Upper skin of a cargo drone's body; a similar skin lies 60 mm below. Datum: body centre, x right, y back.

- Arms at 45° to the axes: clamps at radii 150 and 286, each with M5 screws 30 mm either side and a 4 mm pin on the line.
- Engine cradle: M5 at (±78, -65), (±78, 45). Posts: M5 at (±84, ±165).
- Leg columns: M4 at x ±148 and ±166, y ±88 and ±100, 7 mm heads, tightened to 5.5 kN.
- Side panels' tabs, 2 x 30, at (±172, ±90).
- Tank screws, 8.5 mm heads, pass at (±135, -66), (±106, 58).
- Plugs 12 x 37 at (±100, 12); 47 mm fan blowing up at (134, 12); 12 mm stop button at (-104, 158); M3 antenna studs at (±202, -195).

Each arm lifts up to 280 N at radius 1,000. Outdoors. 120 a year.

Everything here is a flat pattern of holes, so I laser-cut it from 3 mm plate and leave only the pin holes and the two M3 threads for a jig.

The leg screws choose the alloy. A 7 mm head over a 4.5 mm hole bears on 22.6 mm², and 5.5 kN makes that 243 MPa. That is too near the yield of 6061, so the plate is 7075-T6, anodised against weather.

A 356 mm square takes in the panels' tabs. Four ears, 76 mm wide, reach radius 299 to cover the outer clamps. Between the clamps each ear has a 100 x 36 mm window to save weight. If the two skins took the whole arm moment there, 218 N m over 63 mm is 3.5 kN, and the remaining 40 x 3 mm would see 29 MPa.

The fan blows through four slots instead of one large hole. The plugs get 1 mm all round, and the tank's screws pass through 10 mm holes.

The part in FreeCAD (millimetres):

```python
"""Top plate. z = 0 is its underside, 30 mm above the body's centre."""

from math import cos, radians, sin
import FreeCAD as App
import Part
from FreeCAD import Vector

ARM_ANGLES = (225, 315, 45, 135)
BODY = 356
PLATE = 3
EAR_R, EAR_W, EAR_WINDOW = 299, 76, (220, 100, 36)
PANEL_AT = 171
PANEL_T = 2
TAB_AT, TAB_W = 90, 30
CLAMP_AT = (150, 286)
CLAMP_BOLT = 30
CLAMP_PIN = 4
ANTENNA_ASIDE = 7
STANDOFFS = [(x, y) for x in (-78, 78) for y in (-65, 45)]  # under the engine's cradle
DOOR_POSTS = [(x, y) for y in (165, -165) for x in (-84, 84)]
UNIT_AT = (124, 12)
ENGINE_PLUG = (37, 12, 40)
PLUG_SOCKET_X = -24
UNIT_FAN_X = 10
DECK_HOLES = [(s * (UNIT_AT[0] + PLUG_SOCKET_X), UNIT_AT[1]) for s in (1, -1)]
REAR_CORNERS = [(x, 158) for x in (-104, 104)]  # radio aerials below, the stop button above the left one
LEG_X = 156
LEG_Y = 100
SOCKET_SCREW_X, SOCKET_ROW = (-8, 10), 12
SOCKET_SCREWS = [(x, y) for x in SOCKET_SCREW_X for y in (-SOCKET_ROW, 0, SOCKET_ROW)]  # the two rows nearer y = 0 pass through the leg's column and this plate; the third holds only the lower skin
HANGERS = [(135, -66, 494), (106, 58, 504)]  # x, y and the height of the seat
CLEAR = {3: 3.4, 4: 4.5, 5: 5.5, 6: 6.6}
UP = Vector(0, 0, 1)


def drill(d, points, way, depth):
    return [Part.makeCylinder(d / 2, depth, p, way) for p in points]


def level(points, z):
    return [Vector(x, y, z) for x, y in points]


def pm(v):
    return (-v, v)


def on_arms(points):
    """(along, across) points of one arm, on all four."""
    return [(r * cos(radians(a)) - w * sin(radians(a)), r * sin(radians(a)) + w * cos(radians(a))) for a in ARM_ANGLES for r, w in points]


CLAMP_BOLTS = on_arms([(r, w) for r in CLAMP_AT for w in pm(CLAMP_BOLT)])
CLAMP_PINS = on_arms([(r, 0) for r in CLAMP_AT])
ANTENNAS = [(x, y + ANTENNA_ASIDE) for x, y in CLAMP_PINS[1:4:2]]
LEG_SCREWS = [(s * (LEG_X + x), leg + y) for s in pm(1) for leg in pm(LEG_Y) for x, y in SOCKET_SCREWS]
RIB_SCREWS = [(x, y) for x, y in LEG_SCREWS if abs(y) <= LEG_Y]
HANGER_TOPS = [(s * x, y) for x, y, _ in HANGERS for s in pm(1)]


def block(length, width, x=0, y=0):
    """A box as thick as the plate, centred on (x, y)."""
    return Part.makeBox(length, width, PLATE, Vector(x - length / 2, y - width / 2, 0))


def round_corners(shape, radius):
    """Fillet all the upright edges."""
    return shape.makeFillet(radius, [e for e in shape.Edges if e.BoundBox.ZLength > PLATE / 2])


def slot_block(length, width, x, y):
    """A slot along x with round ends, centred on (x, y)."""
    r = width / 2
    h = length / 2 - r
    a, b = Vector(x - h, y - r, 0), Vector(x + h, y - r, 0)
    c, d = Vector(x + h, y + r, 0), Vector(x - h, y + r, 0)
    edges = [
        Part.LineSegment(a, b).toShape(),
        Part.Arc(b, Vector(x + h + r, y, 0), c).toShape(),
        Part.LineSegment(c, d).toShape(),
        Part.Arc(d, Vector(x - h - r, y, 0), a).toShape(),
    ]
    return Part.Face(Part.Wire(edges)).extrude(Vector(0, 0, PLATE))


def deck_outline():
    """What both plates share: ears, clamp bolts and pins, standoffs and the slots for the side panels' tabs."""
    slot = PANEL_AT + PANEL_T / 2
    ears = [block(2 * EAR_R, EAR_W).rotated(Vector(0, 0, 0), UP, angle) for angle in ARM_ANGLES[2:]]
    deck = round_corners(block(BODY, BODY).multiFuse(ears).removeSplitter(), 4)
    cuts = drill(CLEAR[5], level(CLAMP_BOLTS + STANDOFFS + DOOR_POSTS, 0), UP, PLATE)
    cuts += drill(CLAMP_PIN, level(CLAMP_PINS, 0), UP, PLATE)
    window = round_corners(block(EAR_WINDOW[1], EAR_WINDOW[2], EAR_WINDOW[0]), 12)
    cuts += [window.rotated(Vector(0, 0, 0), UP, angle) for angle in ARM_ANGLES]
    cuts += [block(PANEL_T + 0.3, TAB_W + 0.4, x, y) for x in pm(slot) for y in pm(TAB_AT)]
    return deck.cut(cuts)


plate = deck_outline()
# the generator controller's fan blows out here
cuts = [slot_block(42, 9, UNIT_AT[0] + UNIT_FAN_X, UNIT_AT[1] + y) for y in (-18, -6, 6, 18)]
# the engine's two plugs
cuts += [round_corners(block(ENGINE_PLUG[1] + 2, ENGINE_PLUG[0] + 2, x, y), 1.5) for x, y in DECK_HOLES]
cuts += drill(12.3, level(REAR_CORNERS[:1], 0), UP, PLATE)
cuts += drill(3, level(ANTENNAS, 0), UP, PLATE)
cuts += drill(CLEAR[4], level(RIB_SCREWS, 0), UP, PLATE)
cuts += drill(10, level(HANGER_TOPS, 0), UP, PLATE)  # the tank's screws pass

result = plate.cut(cuts)
Part.show(result)
```
